Liquids, mains and data enter a plate washer through one panel behind an opening in the left side of its front and rear covers, which meet at x 197.5. Take x from the front wall and z from the bench. The opening spans x 156 to 181 up to z 193, and on to x 425 up to z 163. The panel lies against the covers' inside and takes the rear one's M4 screws at (303, 171), (436, 171), (436, 104) and (436, 62). It carries four M6 Luer inlets at x 165, z 45.5 to 115.1; a valve block on M4 screws at x 217 and 244, z 72 and 120; a C14 inlet, cut-out 54 x 28, at (378, 82), with M3 screws 67 apart; and three sockets, 17 x 20, at x 349, 378 and 407, z 138, with M3 screws 30 apart. Frame parts stand below z 31 up to x 189, then, at the panel's inner face, below 48.5 and above 178.5 up to x 205. The floor tray's underside is at z 23, with M4 threads 13.5 mm inside the panel's outer face at x 225, 320 and 380. Rubber feet 41 mm across stand at x 179.5 and 424, 19.5 mm inside that face. The panel's own earth lead ends on an M4 stud on its inside at (385, 56). Salt buffer drips on the panel. 120 a year.

Liquid inlets and mains share this piece, so it must not rust through round its holes. It is 304 stainless, 1.5 mm thick, cut flat by laser with every opening in one pass, then bent once and passivated.

The outline follows the frame. The lower edge is at z 35 in front and steps up to 49 where the rear wall passes. The top is at z 199 beside the inlets and drops to 178 from x 187 on, which keeps it below the wall's upper limit. At the sides and the top it overlaps the covers' opening by 6 mm at least.

Behind the wall the sheet runs down and folds into a foot that reaches under the tray, from x 206 to 398. Three screws there carry the pull of plugs and hoses into the floor, so the panel stays put when the cover is off. Holes of 5.4 and 4.2 mm take M4 and M3 clinch nuts, and cover, inlet and sockets are all screwed from outside. The nuts are of the hardened stainless kind, since ordinary ones are too soft to press into 304.

The earth stud isn't drawn here. It is stainless, and is welded to the inside at (385, 56) before the panel is passivated. Without its earth lead, a loose mains wire could make the panel live.

CAD program (build123d, mm):

```python
"""Connector panel."""

from build123d import *

HALF_W = 180
BOTTOM = 23
SHEET, BEND_R = 1.5, 1.5  # cut edges of covers, fascias, tray and connector panel are broken 0.2 to 0.3 by brushing, before any coat
INNER = HALF_W - SHEET
PANEL_SCREWS = [(303, 171), (436, 171), (436, 104), (436, 62)]  # x, z on the left
WINDOW_HIGH = 193
REAR_X = 189
PANEL_X = (149, 446)
PANEL_TOP = 178
PANEL_STEPS = [(183, 35), (206, 49)]  # its lower edge clears base member and rear wall
PANEL_FOOT_END, PANEL_FOOT_Y, PANEL_FEET = 398, 157, [(x, 165) for x in (225, 320, 380)]  # a flange under the tray
INLET_X, INLET_Z = 165, [45.5 + 23.2 * k for k in range(4)]
MAINS_AT, MAINS_CUT, MAINS_PITCH = (378, 82), (54, 28), 67  # IEC 60320 C14 module
SOCKET_X, SOCKET_Z, SOCKET_CUT, SOCKET_PITCH = (349, 378, 407), 138, (17, 20), 30
MANIFOLD_SCREWS = [(x, z) for x in (217, 244) for z in (72, 120)]
CLEAR = {2: 2.4, 2.5: 2.9, 3: 3.4, 4: 4.5, 5: 5.5, 6: 6.6, 8: 9}
CLINCH_HOLE = {3: 4.2, 4: 5.4}
CUT = Mode.SUBTRACT


def outline(corners, mode=Mode.ADD):
    """A polygon of (u, v) or (u, v, radius) corners."""
    face = Face(Wire.make_polygon([(c[0], c[1], 0) for c in corners]))
    for u, v, r in [c for c in corners if len(c) == 3]:
        face = face.fillet_2d(r, [face.vertices().sort_by_distance((u, v, 0))[0]])
    add(face if face.normal_at().Z > 0 else -face, mode=mode)


def folded(outside, t=SHEET):
    """The section of a sheet bent square at each corner of its outside line; the metal lies to the left."""
    points = [Vector(p) for p in outside]
    lefts = [(b - a).normalized().rotate(Axis.Z, 90) * t for a, b in zip(points, points[1:])]
    inside = [p + a + b for p, a, b in zip(points, [Vector(), *lefts], [*lefts, Vector()])]
    bent = lambda line, r: [(p.X, p.Y, r) if 0 < k < len(line) - 1 else (p.X, p.Y) for k, p in enumerate(line)]
    outline(bent(points, 2 * t) + bent(inside, t)[::-1])


def both(a):
    return (-a, a)


MAINS_SCREWS = [(MAINS_AT[0] + x, MAINS_AT[1]) for x in both(MAINS_PITCH / 2)]
SOCKET_SCREWS = [(x, SOCKET_Z + z) for x in SOCKET_X for z in both(SOCKET_PITCH / 2)]

(x0, x1), ((xa, za), (xb, zb)), low = PANEL_X, PANEL_STEPS, BOTTOM + BEND_R
with BuildPart() as panel:
    with BuildSketch(Plane.XZ.offset(-INNER)):
        outline([(x0, za, 2), (xa, za), (xa, zb), (xb, zb), (xb, low), (x1, low, 2), (x1, PANEL_TOP, 2), (REAR_X - 2, PANEL_TOP, 2), (REAR_X - 2, WINDOW_HIGH + 6, 2), (x0, WINDOW_HIGH + 6, 2)])
        for spots, d in (([(INLET_X, z) for z in INLET_Z], CLEAR[6]), (MANIFOLD_SCREWS, CLEAR[4]), (PANEL_SCREWS, CLINCH_HOLE[4]), (MAINS_SCREWS + SOCKET_SCREWS, CLINCH_HOLE[3])):
            with Locations(*spots):
                Circle(d / 2, mode=CUT)
        with Locations(MAINS_AT):
            RectangleRounded(*MAINS_CUT, 1.5, mode=CUT)
        with Locations(*[(x, SOCKET_Z) for x in SOCKET_X]):
            RectangleRounded(*SOCKET_CUT, 1, mode=CUT)
    extrude(amount=SHEET)
    with BuildSketch(Plane.YZ.offset(xb)):  # its foot is screwed up against the tray
        folded([(PANEL_FOOT_Y, BOTTOM - SHEET), (INNER, BOTTOM - SHEET), (INNER, low + 1)])
    extrude(amount=PANEL_FOOT_END - xb)
    with BuildSketch(Plane.XY.offset(BOTTOM)), Locations(*PANEL_FEET):
        Circle(CLEAR[4] / 2)
    extrude(amount=-SHEET, mode=CUT)

result = panel.part
```
